The last gear of a servo is also its output shaft. It turns the horn with up to 0.87 N m, while the horn pulls 44 N sideways at the tip. Heights are from the underside of the lower bearing, on the shaft's axis.
- Driving pinion: hardened steel, 10 teeth, module 0.7, 25 degrees, shifted +0.1, teeth thinned by 0.28 module, tip 8.28. It spans 0 to 5.65, 11.2 mm away; above it, up to 8.85, is a wheel of tip radius 7.36. Ratio 2.2 : 1, backlash 0.07.
- Lower bearing, 6 x 10 x 2.5: its inner ring stands on a fixed boss.
- Upper bearing, same size: underside at 9.6, outer ring fixed.
- Sensor shaft: 3 mm with flats 2 apart, from 2.3 up to 5.6. No backlash there.
- Case stops: two ribs, tops at -0.3, deck at -3.6, hub radius 4.1. Their faces lie 2.2 mm beyond radial lines at ±95 degrees from the one that points away from the pinion, and reach radius 6.8.
- Horn: 23-tooth spline, 5.9 over 5.4, ending at 16.6, with a 2.6 x 8 screw.

Greased; 100,000 a year.

Wheel, shaft, spline, stop and sensor slot all have to turn as one, so they are one moulding in PA6-GF30. At 0.87 N m the hollow spline sees about 29 MPa in shear, which the material carries.

The ratio gives 22 teeth. The steel pinion's thinned teeth leave room for thick ones here, 1.20 mm at the pitch circle, and the face is 5.4 mm wide. The roots bear an estimated 87 MPa, notch included.

The lower bearing's outer ring presses into the wheel's underside, in a 9.98 mm seat with 1.9 mm of rim left under the teeth. Above the wheel, a 7 mm shoulder stops 0.15 mm short of the upper bearing, and a 6 mm journal fits its bore. The 23 spline teeth start at 12.6, 0.2 mm below the top of the journal, so that they run into it. Started on top, their feet would overhang the journal's chamfer by 0.15 mm, and the part couldn't leave a mould that opens along the shaft.

The sensor slot starts 2.1 mm wide and narrows by 1.5 degrees a side until it grips the flats. A lug 4.4 mm wide hangs 2.4 mm down to meet the ribs. The horn screw gets a 2.1 mm pilot hole 9 mm deep.

CAD program (build123d, mm):

```python
"""Output gear. It is built from the underside of the lower bearing, z = 0.
The constants that end in _Z or _TOP are heights from the base of the case, 24.6 mm lower."""

import math
from collections import namedtuple
from build123d import *

DRAFT = 0.5
PLAY = 0.1
RUN_CLEAR = 0.3
LIP_CHAMFER = 0.2
LEAD_IN = 0.3
ROOM_R = 0.5
Stage = namedtuple("Stage", "module pinion wheel angle shift bias backlash tip_d form_d")
STAGE_4 = Stage(0.7, 10, 22, 25, 0.1, -0.28, 0.07, (8.28, 16.6), (6.35, 14.18))
DECK_Z = 21  # its upper face
THRUST_PAD_H = 0.2
FIRST_FACE = 1
SECOND_FACE = 1.9
OUTPUT_FACE = 5.4
GEAR_GAP, GEAR_END_PLAY = 0.25, 0.15  # between wheels that overlap, and under the upper bearing
FIRST_Z = DECK_Z + THRUST_PAD_H
SECOND_Z = FIRST_Z + FIRST_FACE + GEAR_GAP
THIRD_Z = SECOND_Z + SECOND_FACE + GEAR_GAP
OUTPUT_Z = THIRD_Z
OUTPUT_RIM_D, OUTPUT_RECESS, RECESS_DRAFT = 10.4, 1, 10
LUG_W, LUG_INNER_R, LUG_R, LUG_DROP = 4.4, 5.35, 6.8, 2.4
SPLINE_D, SPLINE_ROOT_D, SPLINE_TEETH, SPLINE_TOP, SPLINE_LENGTH = 5.9, 5.4, 23, 41.2, 3.8
SPLINE_CHAMFER = 0.15
HORN_PILOT_D, HORN_PILOT_DEPTH = 2.1, 9  # for the 2.6 x 8 horn screw
BEARING_BORE, BEARING_D, BEARING_W, BEARING_Z = 6, 10, 2.5, 34.2
SHOULDER_D = 7.2
BEARING_PRESS = 0.02
BEARING_RELIEF_D = 8.6
BEARING_RELIEF = 0.2
SEAT_D = BEARING_D - BEARING_PRESS
POT_SHAFT_D = 3
POT_FLATS = 2
POT_SHAFT_TOP = 30.2
POT_SLOT_TAPER = 1.5  # the slot narrows until it holds the flats without backlash
ON_BASE = (Align.CENTER, Align.CENTER, Align.MIN)
HANGING = (Align.CENTER, Align.CENTER, Align.MAX)


def tan(degrees):
    return math.tan(math.radians(degrees))


def polar(r, degrees):
    return r * math.cos(math.radians(degrees)), r * math.sin(math.radians(degrees))


def level(z):
    return Plane.XY.offset(z)


def from_below(x, y, z):
    """A place that faces downward."""
    return Location((x, y, z), (180, 0, 0))


def circles_at(part, z):
    """The part's whole circular edges at that height."""
    return part.edges().filter_by(GeomType.CIRCLE).filter_by(lambda e: e.is_closed and abs(e.center().Z - z) < 0.001)


def gear_outline(stage, teeth, sense, tip_d, form_d, first_tooth, z):
    """Involute teeth with one round, tangent to both flanks, in each root; sense is 1 for the pinion and -1 for the wheel.
    One tooth points along the angle first_tooth."""
    pitch_r, tip_r, form_r, step = stage.module * teeth / 2, tip_d / 2, form_d / 2, 360 / teeth
    base_r = pitch_r * math.cos(math.radians(stage.angle))
    thickness = stage.module * (math.pi / 2 + sense * (2 * stage.shift * tan(stage.angle) + stage.bias)) - stage.backlash / 2

    def pressure(r):
        return math.acos(min(base_r / r, 1))

    def involute(r):
        return math.tan(pressure(r)) - pressure(r)

    def half_angle(r):
        return math.degrees(thickness / (2 * pitch_r) + involute(pitch_r) - involute(r))

    half_gap = math.radians(step / 2 - half_angle(form_r))
    root_r = form_r * (math.cos(pressure(form_r)) - math.sin(half_gap)) / math.cos(pressure(form_r) + half_gap)
    flank = [form_r + (tip_r - form_r) * (k / 5) ** 1.5 for k in range(6)]
    with BuildLine() as tooth:
        Spline(*[polar(r, -half_angle(r)) for r in flank])
        ThreePointArc(polar(tip_r, -half_angle(tip_r)), (tip_r, 0), polar(tip_r, half_angle(tip_r)))
        Spline(*[polar(r, half_angle(r)) for r in reversed(flank)])
        ThreePointArc(polar(form_r, half_angle(form_r)), polar(root_r, step / 2), polar(form_r, step - half_angle(form_r)))
    with BuildSketch(level(z)) as outline:
        make_face([edge.rotate(Axis.Z, first_tooth + k * step) for k in range(teeth) for edge in tooth.edges()])
    return outline.sketch


def wheel_outline(stage, toward, z):
    """A stage's wheel, with a gap toward its pinion."""
    return gear_outline(stage, stage.wheel, -1, stage.tip_d[1], stage.form_d[1], toward + 180 / stage.wheel, z)


def tooth_chamfer(tip_r, size, z, way):
    """The ring that a chamfer takes off the tips of teeth that end at z; way is 1 at an upper end and -1 at a lower one."""
    with BuildPart() as ring:
        with BuildSketch(Plane.XZ):
            corners = [(tip_r - size, z), (tip_r + size, z - 2 * way * size), (tip_r + size, z)]
            Polygon(*corners[::way], align=None)
        revolve(axis=Axis.Z)
    return ring.part


def spline_outline(z):
    step = 360 / SPLINE_TEETH
    corners = ((SPLINE_ROOT_D, -0.4), (SPLINE_D, -0.12), (SPLINE_D, 0.12), (SPLINE_ROOT_D, 0.4))
    with BuildSketch(level(z)) as outline:
        Polygon(*[polar(d / 2, (k + part) * step) for k in range(SPLINE_TEETH) for d, part in corners], align=None)
    return outline.sketch


def flatted_outline(d, flats, z):
    """A round with two flats, as on the potentiometer's shaft."""
    with BuildSketch(level(z)) as outline:
        Circle(d / 2)
        Rectangle(2 * d, flats, mode=Mode.INTERSECT)
    return outline.sketch


shoulder, top, room = BEARING_Z - GEAR_END_PLAY - OUTPUT_Z, SPLINE_TOP - OUTPUT_Z, BEARING_W + BEARING_RELIEF
with BuildPart() as gear:
    # Wheel, cored from above, with shoulder and journal for the upper bearing
    extrude(wheel_outline(STAGE_4, 180, 0), amount=OUTPUT_FACE)
    with BuildSketch(level(OUTPUT_FACE)):
        Circle(OUTPUT_RIM_D / 2)
    extrude(amount=-OUTPUT_RECESS, taper=RECESS_DRAFT, mode=Mode.SUBTRACT)
    with BuildSketch(level(OUTPUT_FACE - OUTPUT_RECESS)):
        Circle(SHOULDER_D / 2)
    extrude(amount=shoulder - OUTPUT_FACE + OUTPUT_RECESS, taper=2 * DRAFT)
    fillet(circles_at(gear, OUTPUT_FACE - OUTPUT_RECESS), ROOM_R)
    with Locations((0, 0, shoulder)):
        Cylinder(BEARING_BORE / 2, top - SPLINE_LENGTH - shoulder, align=ON_BASE)
    chamfer(gear.edges().group_by(Axis.Z)[-1], LIP_CHAMFER)

    # Spline, with a lead-in for the horn, and the horn screw's pilot hole
    # The teeth start under the journal's chamfer: on top of it their feet would overhang, and lock the part in its mould
    extrude(spline_outline(top - SPLINE_LENGTH - LIP_CHAMFER), amount=SPLINE_LENGTH + LIP_CHAMFER)
    add(tooth_chamfer(SPLINE_D / 2, SPLINE_CHAMFER, top, 1), mode=Mode.SUBTRACT)
    with Locations((0, 0, top)):
        lean = HORN_PILOT_DEPTH / 2 * tan(DRAFT)
        Cone(HORN_PILOT_D / 2 - lean, HORN_PILOT_D / 2 + lean, HORN_PILOT_DEPTH, align=HANGING, mode=Mode.SUBTRACT)
        Cone(HORN_PILOT_D / 2 - SPLINE_CHAMFER, HORN_PILOT_D / 2 + SPLINE_CHAMFER, 2 * SPLINE_CHAMFER, align=HANGING, mode=Mode.SUBTRACT)

    # Seat of the lower bearing, slot for the potentiometer and stop lug
    with Locations(from_below(0, 0, 0)):
        CounterSinkHole(SEAT_D / 2, SEAT_D / 2 + LEAD_IN, BEARING_W, 90)
        Hole(BEARING_RELIEF_D / 2, room)
    slot = flatted_outline(POT_SHAFT_D + LEAD_IN, POT_FLATS + PLAY, room)
    extrude(slot, amount=POT_SHAFT_TOP + RUN_CLEAR - OUTPUT_Z - room, taper=POT_SLOT_TAPER, mode=Mode.SUBTRACT)
    with BuildSketch():
        Rectangle(LUG_R, LUG_W, align=(Align.MIN, Align.CENTER))
        Circle(LUG_R, mode=Mode.INTERSECT)
        Circle(LUG_INNER_R, mode=Mode.SUBTRACT)
    extrude(amount=-LUG_DROP)

result = gear.part
```
